Design the fixed foot of the closing springs in a circuit breaker. It spans two frame plates and also anchors two rods, which stop the springs at the end of their stroke.

Sizes in mm from the spring axis and the springs' lower end; x across, y rearward.
- Frame plates: 4 thick, 70 apart inside. Each has an opening from y = -18.6 to 4.6, and from 8 below the springs' end to 0.5 above it.
- Outer spring: 36.4 outside diameter, standing on this part.
- Spring guide: a spigot of 14.03 diameter, 8 long, held square on the axis.
- Rods: M6, at x/y = -24/10 and 24/-10, ending 6.6 below the springs' end.
- Free room: y = -34 to 22.
- Load: the springs press down with up to about 960 N. A shot without load (25 J stopped in 3.6 to 4 mm by a steadily rising force) pulls the rods up with an estimated 13.9 kN together at most.
- Quantity: 3,000 a year.

The rods' upward pull decides this part, as it is over fourteen times the springs' push. Half of it acts on each rod, 13 mm from the middle of the nearer frame plate: 6.95 kN x 13 mm = 90 N m. The weakest section runs through the guide's hole: (44 - 14) x 8² / 6 = 320 mm³, so 282 MPa. S355 stands that at 8 mm thickness; at 6 mm it would be 502 MPa, and the plate would yield.

It is a flat plate, so I laser-cut it, then tap and ream its holes and zinc-plate it. A tenon 23 wide at each end goes through the frame plate's opening and ends flush outside. It bears on the opening's lower edge under the springs and on the upper one under the rods' pull, and needs no screws.

The plate is 44 deep, so the whole outer spring stands on it. The guide is pressed into a reamed 14 mm hole. The rods screw into M6 threads in the plate.

The model, in FreeCAD:

```python
"""Spring seat. The spring axis is at y = 112.5, and the springs' lower end at z = 0."""

import FreeCAD as App
import Part
from FreeCAD import Vector

SIDES = (-1, 1)


def span(middle, size):
    return (middle - size / 2, middle + size / 2)


def both(x):
    return (-x, x)


FRAME_IN, FRAME_T = 35, 4
FRAME_OUT = FRAME_IN + FRAME_T
SPRING_SEAT = (112.5, 42)
SEAT_T = 8
SEAT_TENON = (94, 117)
TIE_RODS = [(24 * side, SPRING_SEAT[0] - 10 * side) for side in SIDES]  # (x, y)
GUIDE_SPIGOT = 14


def oblong(u, v):
    return Part.makeBox(u[1] - u[0], v[1] - v[0], SEAT_T, Vector(u[0], v[0], -SEAT_T))


def drill(places, d):
    return [Part.makeCylinder(d / 2, SEAT_T + 2, Vector(x, y, -SEAT_T - 1)) for x, y in places]


seat = oblong(both(FRAME_IN - 0.1), span(SPRING_SEAT[0] - 1, 44))
corners = [e for e in seat.Edges if e.BoundBox.ZLength > SEAT_T / 2]
seat = seat.makeFillet(3, corners)
seat = seat.fuse(oblong(both(FRAME_OUT), SEAT_TENON)).removeSplitter()

holes = drill([(0, SPRING_SEAT[0])], GUIDE_SPIGOT) + drill(TIE_RODS, 6)
result = seat.cut(holes)
Part.show(result)
```
